- Two of these stand side by side in each of two posts that carry a simulator's screens.
- Datum: the middle of the post's foot plate, on its top; "out" is away from the driver. The plate is steel, 180 long in that direction and 140 wide.
- The screens hang on a level steel tube, 40 across. It crosses the post with its axis 92 inward and 253.5 up.
- A flat plate, 74 wide, closes the post's outer side between the two parts. It leans from 85 out at the foot to 25 out at 314 up.
- The plate's screws have 17 mm heads, centred 56 either side of the middle.
- Each post carries about 16 kg, centred about 235 inward, accelerated at 3.5 m/s², and a push of 300 N by hand at the tube.
- 400 a year.

A pair of upright plates resists the push in its own plane, so thin steel is enough: 3 mm S235, laser cut, with no bends. Tube, foot and closing plate are steel, and everything is welded.

The inner edge stands upright 72 mm inward, where it touches the tube's side, and runs from 94 to 326 mm up, so the tube's weld sits well inside it. The outer edge follows the closing plate. Together the three plates form a channel, which also resists pushes from the side.

The foot is 132 mm long and stays within the foot plate. Below the tube the plate is narrowest 44 mm up, with 103 mm. There the push and 16 × 3.5 = 56 N at the tube make 356 × 209 = 74 N·m. The weight, 260 mm inward of the section's middle, adds 157 × 260 = 41 N·m, and two cheeks see 115,000 / (2 × 3 × 103² / 6) = 11 MPa.

With outer faces 80 mm apart, the pair leaves the foot's screw heads 7.5 mm free.

The model, in CadQuery:

```python
"""Post cheek, lying flat: x runs out and y up, and the brief's datum is at x = 860, y = 85.5."""

import math
import cadquery as cq

MOUNTS = (270, 30, 150)  # bearings from the simulator's middle, in degrees; the two posts stand at 30 and 150
FORK_BASE = 12
HEAD_SEAT_REACH = 56
MOUNT_Z = HEAD_SEAT_REACH + FORK_BASE
MOUNT_T = 10
MOUNT_TOP = MOUNT_Z + MOUNT_T
SKIN_T = 1.5
SCREEN_W = 818
SCREEN_T = 42
SCREEN_HUMP = 22
SCREEN_Y = 650
SCREEN_Z = 339
SCREEN_TURN = 60
VESA_T = 4
HOOP_D = 40
POST_T = 3
POST_FOOT_T = 6
POST_Z = 400
POST_OUT = (945, 885)


def sin(degrees):
    return math.sin(math.radians(degrees))


def cos(degrees):
    return math.cos(math.radians(degrees))


def polar(r, degrees):
    return r * cos(degrees), r * sin(degrees)


def point(frame, *xyz):
    return cq.Vector(*(frame * cq.Location(xyz)).toTuple()[0])


SIDE_SCREEN = cq.Location((SCREEN_W / 2 + 1, SCREEN_Y, SCREEN_Z), (0, 0, 1), -SCREEN_TURN) * cq.Location((SCREEN_W / 2 + 1, 0, 0))
SCREEN_BACK = SCREEN_T + SCREEN_HUMP
HOOP_OUT = SCREEN_BACK + VESA_T + HOOP_D / 2
HOOP_END = point(SIDE_SCREEN, 110, HOOP_OUT, 0)
POST_IN = HOOP_END.dot(cq.Vector(*polar(1, MOUNTS[1]), 0)) + HOOP_D / 2
POST_FOOT_Z = MOUNT_TOP + SKIN_T
POST_BASE = POST_FOOT_Z + POST_FOOT_T

result = (
    cq.Workplane("XY")
    .polyline([
        (POST_OUT[0], POST_BASE),
        (POST_OUT[1], POST_Z),
        (POST_IN, POST_Z + 12),
        (POST_IN, 180),
        (POST_IN + 45, 130),
        (POST_IN + 25, POST_BASE),
    ])
    .close()
    .extrude(POST_T)
)
```
